One conductor joins a motor phase's two switches to its terminal, at up to 50 A. It lies on alumina 0.32 mm thick, which cools it. The datum is the leg's left edge at x = 0 and the module's centre line at y = 0, in mm.

On it sit a lower IGBT, 8 x 9 at (9.25, -3.75), and a diode, 8 x 4 at (9.25, -11.25). Six terminal wires land near (9.5, -14.9). From the upper switch, six wires land round (-7, 9.25) and four round (0.5, 9.75).

Other copper lies:
- at x = 0 to 3.5 below y = -3.25, and left of x = -1 below y = 1.5
- everywhere below y = -17 and above y = 12.5
- right of x = 15, and left of x = -11.5
- in signal tracks between y = 2.5 and 7, at x = -10.5 to -1, and from x = 4.5 on above y = 2.5

Gaps must be 0.9 or more, with each island placed within 0.05. Yearly need: 200,000.

Two placing errors of 0.05 mm on a 0.9 mm gap call for 1 mm on the drawing, and the island fills its room up to that.

The main field is 9.5 x 17.5 mm. It holds the IGBT and the diode 1 mm apart, with 0.75 mm of copper at their sides, and leaves a 2.75 mm strip at the bottom for the terminal wires.

The upper switch's wires land 9 mm above the centre line, beyond the signal tracks. A neck 3.5 mm wide climbs between the tracks, and an arm 14 mm long and 3.5 mm high runs left under those wires. Both carry 50 / (3.5 x 0.3) = 48 A/mm², which the alumina cools.

It is blanked from 0.3 mm oxygen-free copper, suited to brazing, with 0.3 mm corner radii.

CAD program (build123d, mm):

```python
"""Motor pad."""

from build123d import *

FOIL_T = 0.3
FOIL_R = 0.3
U_PAD = [(4.5, -16), (14, -16), (14, 1.5), (3.5, 1.5), (3.5, 11.5), (0, 11.5), (0, -2.25), (4.5, -2.25)]
MOTOR_PAD = [*U_PAD[:5], (-10.5, 11.5), (-10.5, 8), (0, 8), *U_PAD[-2:]]  # its arm runs under the upper switch's wires
outline = MOTOR_PAD

with BuildPart() as island:
    with BuildSketch() as plan:
        Polygon(*outline, align=None)
        fillet(plan.vertices(), FOIL_R)
    extrude(amount=FOIL_T)

result = island.part
```
